Between a fork and a feathered tail fan, this block lets the fan move 30° up, down and to each side. Its datum is the centre of the crosswise 2 mm pin, held by fork cheeks 4.4 mm apart and of 2.6 mm radius; the fan turns on an upright 2 mm pin 6 mm behind, between jaws 3.8 mm below and 1.8 mm above, and is swung by a wire to a lever 7 mm left of that pin, whose 1.2 mm sheath comes up from the front and must end on this block. A 0.9 mm rod from a 6.5 mm servo horn raises and lowers the block: the servo gives 43 N mm steadily and 130 N mm at stall, against 0.8 N of air load 80 mm behind the upright pin, and two blocks are needed a year.

The air load asks for 0.8 × 86 = 69 N mm about the crosswise pin. The servo's 43 N mm on a 6.5 mm horn therefore needs a lever of at least 10.4 mm. I make it 11.4 mm, which gives about 76 N mm.

PA12 powder printing suits so small and branched a piece; both pivots, the rod's eye and the wire's hole in the stop are then drilled.

- The body is 4 mm wide, 0.2 mm clear of each cheek, and 5.1 mm high at the upright pin, 0.25 mm clear of each jaw.
- A yoke passes over the cheeks, 2 mm above them, and carries the lever on the right and the sheath's stop on the left.
- The lever is 1.2 mm thick and 4 mm deep, with a gusset. The rod's 20 N at stall bends the 4 mm square neck below it most: 20 × 9.7 / 10.7 = 18 MPa.
- The stop sits level with the crosswise pin and slopes 15° down to the front, so the sheath's path changes little as the tail rises.
- The stop is 4 mm long, and its 1.4 mm bore ends 1 mm short of the rear: if it ran right through, the 1.2 mm sheath would slide out at the back when the wire pulls. That last 1 mm is printed solid and then drilled to 0.5 mm, which passes the 0.3 mm wire and gives the sheath a shoulder. The wire also pushes, so the end of the PTFE sheath is etched and glued in.

CAD program (FreeCAD, mm):

```python
"""Cross block."""

import math

import FreeCAD as App
import Part
from FreeCAD import Vector

LEVER_T = 1.2
DRAWN_UNDER = 0.01
CROSS_BORE = 2.05 - DRAWN_UNDER
ELEVATION_ROD_EYE = 0.95 - DRAWN_UNDER
EYE_LAND = 0.4  # a pushrod's eye is countersunk from both sides, so the wire rocks in it without play
EYE_H = 3.1
JAW_DROP = 2
DEVIATION_LEVER = 7
CROSS_OFFSET = 6
CROSS_W = 4
CROSS_R = 2.6
YOKE_Z = (4.6, 6.8)
ELEVATION_EYE = Vector(2.6, 0, 11.4)
DEVIATION_GUIDE = Vector(0.5 - DEVIATION_LEVER, 4.5, 0)
GUIDE_SLOPE = 15  # the deviation sheath ends level with the elevation axis and slopes down toward its servo, so its way hardly changes as the tail rises
SHEATH_BORE = 1.4
WIRE_HOLE, SHOULDER = 0.5 - DRAWN_UNDER, 1  # the sheath's etched end is glued in against a shoulder that only the wire passes

YZ = App.Rotation(Vector(1, 1, 1), 120)
XZ = App.Rotation(Vector(1, 0, 0), 90)


def spot(place, *point):
    return place.multVec(Vector(*point))


def block(x, y, z):
    """A box between two values on each axis."""
    return Part.makeBox(x[1] - x[0], y[1] - y[0], z[1] - z[0], Vector(x[0], y[0], z[0]))


def bar(start, end, d):
    """A round bar or bore between two points."""
    run = end - start
    return Part.makeCylinder(d / 2, run.Length, start, run)


def rod_eye(centre, along, d, thickness):
    """A pushrod's eye through a lever: a short land between two countersinks."""
    reach = along * (thickness / 2)
    lead = (thickness - EYE_LAND) / 2
    return [
        bar(centre - reach, centre + reach, d),
        Part.makeCone(d / 2 + lead, d / 2, lead, centre - reach, along),
        Part.makeCone(d / 2 + lead, d / 2, lead, centre + reach, along * -1),
    ]


def outline(corners):
    """A face through corners (u, v) or (u, v, radius)."""
    points = [Vector(c[0], c[1], 0) for c in corners]
    ends, arcs = [], []
    for i, corner in enumerate(corners):
        p = points[i]
        if len(corner) < 3:
            ends.append((p, p))
            arcs.append(None)
            continue
        r = corner[2]
        back = (points[i - 1] - p).normalize()
        ahead = (points[(i + 1) % len(points)] - p).normalize()
        angle = back.getAngle(ahead) / 2
        setback = r / math.tan(angle)
        middle = p + (back + ahead).normalize() * (r / math.sin(angle) - r)
        first, last = p + back * setback, p + ahead * setback
        ends.append((first, last))
        arcs.append(Part.Arc(first, middle, last).toShape())
    edges = []
    for i, arc in enumerate(arcs):
        if arc:
            edges.append(arc)
        edges.append(Part.LineSegment(ends[i][1], ends[(i + 1) % len(ends)][0]).toShape())
    return Part.Face(Part.Wire(edges))


def prism(face, low, high, plane):
    solid = face.translated(Vector(0, 0, low)).extrude(Vector(0, 0, high - low))
    return solid.transformed(App.Placement(Vector(), plane).toMatrix())


DEVIATION_STOP = App.Placement(DEVIATION_GUIDE, App.Rotation(Vector(1, 0, 0), -GUIDE_SLOPE))

ex, ez = ELEVATION_EYE.x, ELEVATION_EYE.z
gx, gz = DEVIATION_GUIDE.x, DEVIATION_GUIDE.z
half = CROSS_W / 2
stop = [spot(DEVIATION_STOP, 0, y, 0) for y in (-2, 2)]
low, high = Vector(0, -CROSS_OFFSET, -EYE_H / 2 - JAW_DROP), Vector(0, -CROSS_OFFSET, EYE_H / 2)
left, right = Vector(-half, 0, 0), Vector(half, 0, 0)

cross = bar(left, right, 2 * CROSS_R)
# A yoke with the elevation lever on the right and the deviation sheath's stop on the left
lever = prism(outline([(-half, YOKE_Z[0]), (half, YOKE_Z[0]), (half, ez + half, 1.6), (-half, ez + half, 1.6)]), ex - LEVER_T / 2, ex + LEVER_T / 2, YZ)
gusset = prism(outline([(-1, YOKE_Z[1]), (ex, YOKE_Z[1]), (ex, ez - half), (ex - LEVER_T / 2, ez - half)]), -half, half, XZ)
hanger = [(-half, YOKE_Z[1]), (-half, YOKE_Z[0]), (stop[0].y, gz + 1.6), *[(end.y, end.z) for end in stop], (stop[1].y, YOKE_Z[1])]
sheath_stop = prism(outline([(-1.6, 0), (-1.6, -1.6, 1.5), (1.6, -1.6, 1.5), (1.6, 0)]), -2, 2, XZ)
cross = cross.multiFuse([
    block((-half, half), (-CROSS_OFFSET, 0), (low.z, high.z)),
    bar(low, high, CROSS_W),
    block((-half, half), (-half, half), (0, YOKE_Z[1])),
    block((gx, ex + LEVER_T / 2), (-half, half), YOKE_Z),
    lever,
    gusset,
    prism(outline(hanger), gx - 1.6, gx + 1.6, YZ),
    sheath_stop.transformed(DEVIATION_STOP.toMatrix()),
]).removeSplitter()

for tool in [
    *rod_eye(ELEVATION_EYE, Vector(1, 0, 0), ELEVATION_ROD_EYE, LEVER_T),
    bar(*[spot(DEVIATION_STOP, 0, y, 0) for y in (SHOULDER - 2, 2.5)], SHEATH_BORE),
    bar(*[spot(DEVIATION_STOP, 0, y, 0) for y in (-2.5, 0)], WIRE_HOLE),
    bar(left, right, CROSS_BORE),
    bar(low, high, CROSS_BORE),
]:
    cross = cross.cut(tool)

result = cross.removeSplitter()
Part.show(result)
```
